A two-part bottle holder grips the curved front post of an exercise bike. The rear half holds the bottle; you have the front half.

Datum: the post's axis, level with the centres of the holder's two round ears, x towards the rider. The halves meet at x = 0. The post is 107 mm wide there, 118 at x = -27, and ends in a round nose at x = -49; it curves with a radius of 1,970 mm.

The rear half's rim is 136 mm wide and runs from z = -87 to 69, with a round ear on each side, 98 mm across at y = ±56 and tapering to 82 at y = ±84. It has pilot holes for 4.2 x 16 mm tapping screws at y = ±70.5, z = -26. A snap-in cap closes each ear through a 68 mm hole, which the halves share.

A 1 kg bottle hangs 130 mm behind the axis. Sweat, wiping. 3,000 a year.

The bottle pulls with only 10 x 0.13 = 1.3 N m, so a shell clamped round the post is enough, and the post needs no holes. I mould it in ABS with 3 mm walls.

The shell continues the rear half's outline forward to a rounded front at x = -69, 20 mm ahead of the post's nose. Only its top and bottom walls touch the post, and they are cut to its curved shape. From the widest line back to the joint the cut runs straight, because otherwise the shell couldn't be pushed on from the front.

It stops 0.2 mm short of the joint plane, so that the screws pull the walls against the post before the halves meet. The screws pass 4.6 mm holes in a 2.8 mm floor, with the heads sunk in tapered pockets. That leaves 13 mm of screw for the rear half. Each ear has its half of the 68 mm hole. The ears lean slightly for draft.

The part in FreeCAD (millimetres):

```python
"""Holder front."""

import math

import FreeCAD as App
import Part
from FreeCAD import Vector

X, Y = Vector(1, 0, 0), Vector(0, 1, 0)
SIDES = (1, -1)  # right, left
WALL = 3  # moulded covers
POST_SECTION = [(-58, 0, 140), (-36, 61, 14), (55, 42, 12)]
POST_R, POST_BEND = 1970, 19
HOLDER_FRONT = [(0, 68, -87, 69), (-58, 66, -82, 67), (-69, 7, -80, 66)]
HOLDER_BOSS_Y = 84
HOLDER_SCREW_Y = 70.5
HOLDER_SCREW_Z = -26
HOLDER_ANGLE = 15.7  # along the bend of the post


def rod(at, along, d, length, end_d=None):
    at = Vector(*at)
    if end_d:
        return Part.makeCone(d / 2, end_d / 2, length, at, along)
    return Part.makeCylinder(d / 2, length, at, along)


def outline(corners):
    """A face from corners (x, y, radius)."""
    points = [Vector(x, y, 0) for x, y, _ in corners]
    arcs = []
    for k, (p, (_, _, radius)) in enumerate(zip(points, corners)):
        a = (points[k - 1] - p).normalize()
        b = (points[(k + 1) % len(points)] - p).normalize()
        half = a.getAngle(b) / 2
        setback = radius / math.tan(half)
        middle = p + (a + b).normalize() * (radius / math.sin(half) - radius)
        arcs.append((p + a * setback, middle, p + b * setback))
    edges = []
    for k, arc in enumerate(arcs):
        edges.append(Part.LineSegment(arcs[k - 1][2], arc[0]).toShape())
        edges.append(Part.Arc(*arc).toShape())
    return Part.Face(Part.Wire(edges))


def both(half):
    """The corners of a symmetric outline from those at +y."""
    return [*half, *((x, -y, *rest) for x, y, *rest in half[::-1] if y)]


def blended(points, sizes):
    """Control points of a polygon whose corners are rounded from so far before each."""
    out = []
    for k, (p, size) in enumerate(zip(points, sizes)):
        if not size:
            out.append(p)
            continue
        ends = []
        for j in (k - 1, (k + 1) % len(points)):
            leg = points[j] - p
            ends.append(p + leg * min(size / leg.Length, 0.98 * size / (size + sizes[j])))
        out += [ends[0], p, ends[1]]
    return out


def spans(sizes):
    """Which control points make each rounding, and the straight run after it."""
    out, k = [], 0
    for size in sizes:
        out += [(k, k + 1, k + 2), (k + 2, k + 3)] if size else [(k, k + 1)]
        k = out[-1][-1]
    return out


def curve(poles):
    bezier = Part.BezierCurve()
    bezier.setPoles(poles)
    return bezier.toShape()


def patch(poles):
    """The face over a grid of control points, two or three each way."""
    u, v = len(poles), len(poles[0])
    surface = Part.BSplineSurface()
    surface.buildFromPolesMultsKnots(
        poles, [u, u], [v, v], [0.0, 1.0], [0.0, 1.0], False, False, u - 1, v - 1
    )
    return surface.toShape()


def skin(rows, corners, edges, inset=0):
    """A loft through rows of corners, flat at both ends. corners: the rounding of each corner; edges: that of each inner row.
    With inset: the room inside a wall of that thickness, which runs out through the first row."""
    edges = [0, *edges, 0]
    net = [blended([Vector(*p) for p in row], corners) for row in rows]
    net = list(zip(*(blended(column, edges) for column in zip(*net))))
    n, last = len(net[0]), len(net) - 1

    def total(vectors):
        return sum(vectors, Vector())

    def area(row):
        return total(row[i - 1].cross(row[i]) for i in range(n))

    turn = math.copysign(1, sum((area(a) + area(b)).dot(total(b) - total(a)) for a, b in zip(net, net[1:])))

    def moved(j, i):
        p, step = net[j][i], Vector()
        walls = [
            ((net[j][(i + a) % n] - p).cross(net[j + b][i] - p).normalize() * (-a * b * turn), inset)
            for a in SIDES
            for b in SIDES
            if 0 <= j + b <= last
        ]
        if j in (0, last):
            walls.append((area(net[j]).normalize() * (-turn if j else turn), inset if j else -1))
        for normal, depth in walls * 6:
            step = step + normal * (depth - step.dot(normal))
        return p + step

    if inset:
        net = [[moved(j, i) for i in range(n)] for j in range(last + 1)]
    sides = [patch([[net[j][i % n] for i in span] for j in run]) for run in spans(edges)[:-1] for span in spans(corners)]
    caps = [
        Part.Face(Part.Wire([curve([row[i % n] for i in span]) for span in spans(corners)]))
        for row in (net[0], net[-1])
    ]
    shell = Part.makeCompound(sides + caps)
    shell.sewShape()
    return Part.makeSolid(shell.Shells[0])


def holder_hull(inset):
    rows = [[(x, s * half, z) for s, z in ((1, low), (1, top), (-1, top), (-1, low))] for x, half, low, top in HOLDER_FRONT]
    hull = skin(rows, [7] * 4, [40], inset)
    for s in SIDES:
        along = Y * s - X * 0.011  # leaning for draft
        hull = hull.fuse(rod((0, s * 56, 0), along, 98 - 2 * inset, HOLDER_BOSS_Y - 56 - 0.85 * inset, 82 - 2 * inset))
    return hull


def post_room():
    """The post where the holder grips it; the front shell opens straight from the post's widest line."""
    centre = Vector(POST_R, 0, 0)
    post = outline(both(POST_SECTION)).revolve(centre, Y, POST_BEND).rotated(centre, Y, -HOLDER_ANGLE)
    return post.fuse(Part.makeBox(40, 117.8, 300, Vector(-24, -58.9, -150)))


def holder_pocket(s):
    return rod((-WALL, s * HOLDER_SCREW_Y, HOLDER_SCREW_Z), -X, 9, 50, 10.5)


def cap_seat(side):
    return rod((0, side * (HOLDER_BOSS_Y - 4), 0), Y * side, 68, 6)


shell = Part.makeCompound([rod((0, s * HOLDER_SCREW_Y, HOLDER_SCREW_Z), -X, 13, 50, 14.5) for s in SIDES])
for s in SIDES:
    shell = shell.cut(rod((0, s * HOLDER_SCREW_Y, HOLDER_SCREW_Z), -X, 4.6, 5))

shell = shell.common(holder_hull(WALL / 2))
shell = shell.fuse(holder_hull(0).cut(holder_hull(WALL)))
shell = shell.cut(Part.makeBox(100, 200, 200, Vector(-0.2, -100, -100)))

shell = shell.cut(post_room())
for s in SIDES:
    shell = shell.cut(cap_seat(s)).cut(holder_pocket(s))

result = shell
Part.show(result)
```
